Robot arm links are closed steel boxes with a drive inside. Each has a service window in its top, and this part closes it against blasting grit.

Datum: the window's centre.
- Window: 300 × 90 mm, corner radius 12 mm.
- The flat round it is 156 mm wide and runs at least 210 mm each way along the arm.
- M6 threads in the 6 mm wall: at ±33, ±99 and ±165 mm along, ±57 mm across, and at ±165 mm on the centre line.
- A 2 mm rubber gasket lies between and must be squeezed to 1.6 mm all round.
- Hoses sweep over the arm and must not catch.
- Two to a robot, 24 a year.

Grit finds any place where a gasket is slack, so the cover must not bow between its screws. It is flat S235, 6 mm thick, held at all fourteen threads, which are no more than 66 mm apart.

The thickness also takes the sunk heads. The countersinks are 13.4 mm across and 3.4 mm deep, so the heads lie flush and no hose can catch on them, and 2.6 mm of plain hole remains below.

At 368 × 146 mm the cover stays 5 mm inside the flat at each side and overlaps the window by 34 mm at the ends and 28 mm along the sides. The outline and 6.6 mm holes are laser-cut, the countersinks drilled. It weighs about 2.5 kg, easy to lift off by hand.

The model, in CadQuery:

```python
"""Arm cover."""

import cadquery as cq

CLEAR = {5: 5.5, 6: 6.6, 8: 9, 10: 11, 12: 13.5, 16: 17.5, 20: 22}  # ISO 273 medium
SUNK = 2.24  # ISO 10642 head, in diameters
COVER_L = 368
COVER_W = 146
COVER_T = 6
COVER_SCREWS = [(66 * (k - 2.5), y) for k in range(6) for y in (-57, 57)] + [(-165, 0), (165, 0)]

result = (
    cq.Workplane("XY")
    .box(COVER_L, COVER_W, COVER_T, centered=(True, True, False))
    .edges("|Z")
    .fillet(6)
    .faces(">Z")
    .workplane(origin=(0, 0, COVER_T))
    .pushPoints(COVER_SCREWS)
    .cskHole(CLEAR[6], 6 * SUNK, 90)
)
```
